This is the front half of a rail-mounted mains protector's housing. In mm; x, y from the centre (y toward the supply), heights from the seam.
- Base: rim 37 x 85; lip 1 wide, 4.6 high, set in 1; screw pilots at (0, ±35), for 2.9 x 25 screws with heads 5.5 across.
- Switchboard: plate 21 up, window 46 high.
- Terminal screws: (±11, ±35), heads 7 across, 10.1 to 13.4 up, captive, for a 5.5 blade.
- Hold down: bars at (±11, ±28.5), tops -0.9; shunt at (12, 26), top 0.6; relay at (12, -25), top 7.5.
- Power board: x = -2.6 to -1, y = ±27.3, top 16.5 up; its pins plug into the display board's back.
- Display board: 33.2 x 41.6, front 25.6 up. Displays 22 x 12.4 at (3.6, 12.5) and (3.6, -1.5); four 3 mm lamps every 6.6 down from (-11.5, 15.6); four 5.8 square keys every 7 along y = -13.5. Three 2.2 screws from behind at (-14.4, ±18.6) and (14.4, -18.6).
- Labels: overlay 32.6 x 41.6 x 0.25; behind it a clear film 31.6 x 29.6 x 0.2 at (0, 5.5).
Live inside: IP20, 4 kV. 200,000 a year.

The cover must insulate live electronics and also hold much of the inside in place. Flame-retardant polycarbonate is injection moulded with 1.5 mm side walls and 0.5 degrees of draft. Every opening, boss and rib runs front to back, so the mould needs no slides.

The nose is 45 mm high, which leaves 0.5 mm a side in the window. The shoulders stand 19 mm above the seam, 2 mm behind the plate. At the seam the wall thins to 0.9 mm and overlaps the base's lip, which lengthens the path from live metal to the outside.

Each terminal hole is 6 mm: the 5.5 mm blade passes, but the 7 mm head stays in. The heads lie 4.6 mm below the dishes around the holes. Four teeth press on the bars, and two ribs hold shunt and relay against the screwdriver's push.

Pillars seat the display board, and four ribs guide the power board's edges. A 33 x 42 mm recess, 0.3 mm deep, takes the overlay, and a 32 x 30 mm step 0.2 mm deeper takes the film.

The part in CadQuery (millimetres):

```python
"""Cover. z = 0 is the housing's back; the seam lies at z = 31."""

import cadquery as cq
from math import atan, copysign, radians, sqrt, tan

HEIGHT, WIDTH, SHOULDER, NOSE = 85, 37, 50, 45
SEAM, FACE, CROWN = 31, 65, 1
END_W, STEP_Y = 36.6, 26  # the terminal ends are a little narrower
NOTCH_W, NOTCH_D = 7, 0.8
LEDGE_X, LEDGE_R, DISH_W, DISH_D, END_R = 16.8, 3.5, 9.2, 1, 1.2
TAG_Y, TAG_H, TAG_W, TAG_D = 25.8, 4, 6, 0.4
WALL, BASE_WALL, DRAFT, PLAY = 1.5, 2, 0.5, 0.2
LIP_W, LIP_H = 1, 4.6  # the lip keeps 6.3 of creepage between live metal and the outside
CEILING, NOSE_CEILING, CROSS_Y = 48, 62.7, 28.5
CASE_HOLE, CASE_SEAT = 5.7, 46.5
CASE_D = 2.9
BOSS_D = 6.2
END, SLOPE = HEIGHT / 2, tan(radians(DRAFT))
CROWN_R = ((NOSE / 2) ** 2 + CROWN ** 2) / (2 * CROWN)
RAIL_DEPTH = 5
FLOOR = RAIL_DEPTH + WALL
PANEL_W = 33
PANEL_H = 42
PANEL_D = 0.3
WINDOWS = [(3.6, 12.5), (3.6, -1.5)]
LAMPS = [(-11.5, 15.6 - 6.6 * i) for i in range(4)]
KEY_W = 5.8
KEYS = [(7 * (i - 1.5), -13.5) for i in range(4)]
FILM_W, FILM_H, FILM_T, FILM_Y = 31.6, 29.6, 0.2, 5.5
BOARD_T, DISPLAY_BOARD_Z, DISPLAY_BOARD_W, DISPLAY_BOARD_H = 1.6, 55, 33.2, 41.6
DISPLAY_W = 22
DISPLAY_H = 12.4
POWER_BOARD_X, POWER_BOARD_L = -1, 54.6
BOARD_SCREW_D = 2.2
BOARD_PILOT = 1.85
BOARD_INSET = 2.2
BOARD_SCREWS = [(s * (DISPLAY_BOARD_W / 2 - BOARD_INSET), t * (DISPLAY_BOARD_H / 2 - BOARD_INSET)) for s, t in ((-1, 1), (-1, -1), (1, -1))]
GUIDES = [(POWER_BOARD_X + (s - 0.5) * BOARD_T, t * POWER_BOARD_L / 2) for s in (-1, 1) for t in (-1, 1)]
PARTS_Z = DISPLAY_BOARD_Z + BOARD_T
TERM_X, TERM_Y, TERM_HOLE = 11, 35, 6
SCREW_L = 11
HEAD_D = 7
HEAD_H = 3.3
TONGUE_W = 6.6
SHUNT_T = 1.52
TERMINALS = [(x, y) for y in (TERM_Y, -TERM_Y) for x in (-TERM_X, TERM_X)]
CASE_SCREWS = [(0, TERM_Y), (0, -TERM_Y)]
RELAY_W = 30
RELAY_WALL = 1
BLADE_Z = 31
LEAF_T = 0.3
PIVOT_Z = FLOOR + RELAY_WALL + RELAY_W / 2
PACK_T = 3 * LEAF_T
BAR_TOP = BLADE_Z - PACK_T


def rib(places, w, l, start, end, r=0):
    """Moulded blocks or pockets, w x l at z = start, drafted toward z = end."""
    foot = cq.Sketch().rect(w, l)
    if r:
        foot = foot.vertices().fillet(r)
    block = cq.Workplane("XY").placeSketch(foot).extrude(abs(end - start), taper=DRAFT).val()
    turn = (180 if end < start else 0, 0, 0)
    blocks = [block.moved(cq.Location((x, y, start), turn)) for x, y in places]
    return cq.Workplane(obj=cq.Compound.makeCompound(blocks))


def boss(places, d, start, end):
    """Moulded bosses or holes, d across at z = start, drafted toward z = end."""
    length = abs(end - start)
    cones = [
        cq.Solid.makeCone(d / 2, d / 2 - length * SLOPE, length, cq.Vector(x, y, start), cq.Vector(0, 0, end - start))
        for x, y in places
    ]
    return cq.Workplane(obj=cq.Compound.makeCompound(cones))


def corners(x, y):
    return [(s * x, t * y) for s in (-1, 1) for t in (-1, 1)]


def plan(z, inset, r):
    """The housing's outline at height z, with its end corners rounded by r."""
    side, waist, end = WIDTH / 2 - inset, END_W / 2 - inset, END - inset
    step = STEP_Y - inset * tan(atan((WIDTH - END_W) / 2) / 2)
    notch = NOTCH_W / 2 + inset * tan(radians(22.5))
    k = r * (1 - sqrt(0.5))
    outline = cq.Workplane("XY", origin=(0, 0, z)).moveTo(NOTCH_D - notch, end - NOTCH_D)
    for t in (1, -1):
        outline = (
            outline.lineTo(t * (notch - NOTCH_D), t * (end - NOTCH_D))
            .lineTo(t * notch, t * end)
            .lineTo(t * (waist - r), t * end)
            .threePointArc((t * (waist - k), t * (end - k)), (t * waist, t * (end - r)))
            .lineTo(t * waist, t * (step + 0.5))
            .lineTo(t * side, t * (step - 0.5))
            .lineTo(t * side, -t * (step - 0.5))
            .lineTo(t * waist, -t * (step + 0.5))
            .lineTo(t * waist, -t * (end - r))
            .threePointArc((t * (waist - k), -t * (end - k)), (t * (waist - r), -t * end))
            .lineTo(t * notch, -t * end)
            .lineTo(t * (notch - NOTCH_D), -t * (end - NOTCH_D))
        )
    return outline.close().val()


def drafted(inset, height, slope=SLOPE):
    """The housing's outline raised from the seam, narrowing by the mould's draft."""
    d = height * slope
    return cq.Workplane(obj=cq.Solid.makeLoft([plan(SEAM, inset, 0.5), plan(SEAM + height, inset + d, 0.5 - d)], True))


def crown(depth=0):
    """All that lies deeper than depth under the curved face."""
    return cq.Workplane("YZ").center(0, FACE - CROWN_R).circle(CROWN_R - depth).extrude(WIDTH, both=True)


def layer(w, h, top, bottom, y=0):
    """A rounded pane's area between two depths under the curved face."""
    pane = cq.Workplane("XY", origin=(0, y, 0)).rect(w, h).extrude(FACE + 1).edges("|Z").fillet(1)
    return pane.intersect(crown(top)).cut(crown(bottom))


def cover_room():
    return (
        drafted(WALL, CEILING - SEAM)
        .union(rib([(0, 0)], WIDTH - 2 * (WALL + (CEILING - SEAM) * SLOPE), NOSE - 2 * WALL, CEILING, NOSE_CEILING))
        .union(drafted(BASE_WALL - LIP_W - PLAY / 2, LIP_H + PLAY))
    )


cover = (
    rib([(0, 0)], WIDTH - 2 * (SHOULDER - SEAM) * SLOPE, NOSE, SHOULDER, FACE + 1)
    .intersect(crown())
    .edges("not <Z")
    .fillet(0.6)
    .union(drafted(0, SHOULDER - SEAM))
)

# rounded ends of the shoulders
shoulder_end = cq.Workplane("YZ").center(END - END_R, SHOULDER - END_R)
rounding = (
    shoulder_end.rect(2, 2, centered=False)
    .extrude(WIDTH, both=True)
    .cut(cq.Workplane("YZ").center(END - END_R, SHOULDER - END_R).circle(END_R).extrude(WIDTH, both=True))
)
cover = cover.cut(rounding).cut(rounding.mirror("XZ"))

# dishes round the screws, ledges along the sides
dishes = (
    cq.Workplane("XY")
    .pushPoints(corners(TERM_X, END))
    .slot2D(2 * (END - TERM_Y) + DISH_W, DISH_W, 90)
    .pushPoints(corners(LEDGE_X + LEDGE_R, END))
    .slot2D(2 * (END - STEP_Y) + 1, 2 * LEDGE_R, 90)
    .extrude(DISH_D, taper=25)
    .rotate((0, 0, 0), (1, 0, 0), 180)
    .translate((0, 0, SHOULDER))
)
cover = (
    cover.cut(dishes)
    .cut(rib(corners(TERM_X, TAG_Y), TAG_H, TAG_H, SHOULDER, SHOULDER - TAG_D, 0.7))
    .cut(rib([(0, TAG_Y), (0, -TAG_Y)], TAG_W, TAG_H, SHOULDER, SHOULDER - TAG_D, 0.7))
    .cut(cover_room())
)

# Walls that clamp the tongues, seats and guides of the boards, guides of all screws
lip_room = drafted(BASE_WALL - LIP_W - PLAY / 2, LIP_H + PLAY).cut(drafted(BASE_WALL + PLAY, LIP_H + PLAY, -SLOPE))
cover = (
    cover.union(rib([(0, CROSS_Y), (0, -CROSS_Y)], END_W - WALL, WALL, CEILING, SEAM))
    .cut(lip_room)
    .union(rib(corners(TERM_X, CROSS_Y), TONGUE_W - PLAY, WALL - 2 * (CEILING - SEAM) * SLOPE, SEAM, BAR_TOP))
    .union(rib([(TERM_X + 1, CROSS_Y - 2.5)], 1.2, 5, CEILING, BAR_TOP + SHUNT_T))  # these two take a screwdriver's push on the live tongues
    .union(rib([(TERM_X + 1, 3.5 - CROSS_Y)], 1.2, 7, CEILING, PIVOT_Z + RELAY_W / 2 + RELAY_WALL))
    .union(rib(GUIDES, 1.2, 2.4, CEILING, CEILING - 11))  # these line up the boards' plug before its pins meet
    .union(rib([(DISPLAY_BOARD_W / 2, DISPLAY_BOARD_H / 2)], 2.8, 2.8, NOSE_CEILING, PARTS_Z))
    .union(rib([(x + copysign(0.5, x), y + copysign(0.5, y)) for x, y in BOARD_SCREWS], 2 * BOARD_SCREW_D + 1, 2 * BOARD_SCREW_D + 1, NOSE_CEILING, PARTS_Z, BOARD_SCREW_D))
    .cut(boss(BOARD_SCREWS, BOARD_PILOT, PARTS_Z, NOSE_CEILING - 0.4))
    .union(boss(TERMINALS, HEAD_D + 2.4, CEILING, BAR_TOP + SCREW_L + PLAY))
    .cut(boss(TERMINALS, HEAD_D + 2 * PLAY, BAR_TOP + SCREW_L, BAR_TOP + SCREW_L + HEAD_H + PLAY))
    .union(boss(CASE_SCREWS, CASE_HOLE + 2.4, CEILING, CASE_SEAT - WALL))
    .union(boss(CASE_SCREWS, BOSS_D, CASE_SEAT, SEAM))
    .cut(boss(CASE_SCREWS, CASE_D + 0.6, SEAM, CASE_SEAT))
    .cut(boss(CASE_SCREWS, CASE_HOLE, SHOULDER, CASE_SEAT))
    .cut(boss(TERMINALS, TERM_HOLE, SHOULDER, BAR_TOP + SCREW_L))
)

# The face
cover = (
    cover.cut(layer(PANEL_W, PANEL_H, -0.5, PANEL_D))
    .cut(layer(FILM_W + 2 * PLAY, FILM_H + 2 * PLAY, 0, PANEL_D + FILM_T, FILM_Y))
    .cut(rib(WINDOWS, DISPLAY_W + 2 * PLAY, DISPLAY_H + 2 * PLAY, FACE, NOSE_CEILING))
    .cut(rib(KEYS, KEY_W + 0.3, KEY_W + 0.3, FACE, NOSE_CEILING, 0.8))
    .cut(boss(LAMPS, 3.3, FACE, NOSE_CEILING))
)

result = cover
```
